First gear of a toy's wheel drive: it sits on the motor and turns at up to 25,000 rpm. The motor's shaft is plain, 0.8 mm across, and stands 3.5 mm out of the can. Stall torque is 0.6 mNm, in both directions.

It drives a 45-tooth gear, module 0.3, 20° pressure angle, profile shift −0.35, on a centre distance of 8.1 mm, and must reduce 5 to 1. Measured from the can's face, that gear's teeth lie between 1.0 and 2.1 mm. A larger gear sweeps over the pinion at 2.9 mm, so stay below it. A wall 0.65 mm thick lies on the can's face; the motor goes in with its pinion on, through a 4 mm hole in that wall. Bearing play lets the centres wander by about 0.1 mm.

It runs dry, indoors, and has to stay on the shaft without glue. Two go in each rover, 200,000 a year.

Five to one against 45 teeth means 9 teeth. So few would be weak at the root, so I shift the profile by +0.35. That matches the mate's −0.35 and keeps the 8.1 mm centres. The tips come out at 3.45 mm and the roots at 2.16 mm, so the pinion passes the 4 mm hole with 0.55 mm to spare on the diameter.

Acetal runs dry and moulds well at this size. The tooth load is small: 0.6 mNm / 1.35 mm = 0.44 N.

The hard part is gripping a smooth shaft through a thin hub. A plain tight bore would stretch the hub and spoil the tooth pitch. Instead, four lands bite the shaft by 0.09 mm on the diameter, and the displaced plastic flows into grooves between them.

The pinion is 1.85 mm long, against the mate's 1.1 mm face. Pressed on 0.4 mm from the can, it covers those teeth and ends 0.65 mm below the gear above.

CAD program (build123d, mm):

```python
"""Motor pinion. z = 0 is its end toward the motor, 0.4 mm from the can's face."""

from math import acos, cos, degrees, pi, radians, sin, tan
from build123d import *

MOTOR_PINION = (0.3, 9, 0.35, 0.9)
BACKLASH, PRESSURE_ANGLE = 0.2, 20  # backlash in modules
MOTOR_PINION_W = 1.85
DRIVE_SHAFT = 0.8
CRUSH_FIT = 0.09


def polar(r, angle, about=(0, 0)):
    return about[0] + r * cos(radians(angle)), about[1] + r * sin(radians(angle))


def level(z):
    return Plane.XY.offset(z)


def turned(points):
    """A solid of revolution about z from (radius, height) corners."""
    with BuildPart() as part:
        with BuildSketch(Plane.XZ):
            Polygon(*points, align=None)
        revolve(axis=Axis.Z)
    return part.part


def rod(d, z0, z1):
    return turned([(0, z0), (d / 2, z0), (d / 2, z1), (0, z1)])


def seat(d, mouth, floor, lead=0.25):
    """A plain bore with a lead-in at its mouth."""
    step = lead if floor > mouth else -lead
    return turned([(0, mouth), (d / 2 + lead, mouth), (d / 2, mouth + step), (d / 2, floor), (0, floor)])


def crush_seat(d, mouth, floor, lead=0.25):
    """A bore for a motor's shaft of diameter d: four ribs bite it, and flow into the grooves between them without stretching the hub."""
    with BuildPart() as bore:
        for angle in (0, 90):
            Box(2 * d, 0.4 * d, 2 * floor, rotation=(0, 0, angle))
        add(rod(d + 0.12, mouth, floor), mode=Mode.INTERSECT)
        add(seat(d - CRUSH_FIT, mouth, floor, lead))
    return bore.part


def teeth(gear, z=0):
    """Involute outline with a tooth on +x."""
    module, count, shift, addendum = gear
    pitch = module * count / 2
    base = pitch * cos(radians(PRESSURE_ANGLE))
    root, tip = pitch + module * (shift - 1.25), pitch + module * (shift + addendum)

    def half(r):
        rolled, at_pitch = acos(min(base / r, 1)), radians(PRESSURE_ANGLE)
        return degrees((pi / 2 + 2 * shift * tan(at_pitch) - BACKLASH / 2) / count + tan(at_pitch) - at_pitch - tan(rolled) + rolled)

    foot, step = max(base, root), 360 / count
    with BuildSketch(level(z)) as outline:
        with BuildLine():
            for k in range(count):
                for side in (-1, 1):
                    ThreePointArc(*[polar(r, k * step + side * half(r)) for r in (foot, (foot + tip) / 2, tip)])
                    if root < foot:
                        Line(*[polar(r, k * step + side * half(foot)) for r in (root, foot)])
                Line(polar(tip, k * step - half(tip)), polar(tip, k * step + half(tip)))
                Line(polar(root, k * step + half(foot)), polar(root, (k + 1) * step - half(foot)))
        make_face()
    return outline.sketch


with BuildPart() as pinion:
    extrude(teeth(MOTOR_PINION), amount=MOTOR_PINION_W)
    add(crush_seat(DRIVE_SHAFT, 0, MOTOR_PINION_W, 0.15), mode=Mode.SUBTRACT)

result = pinion.part
```
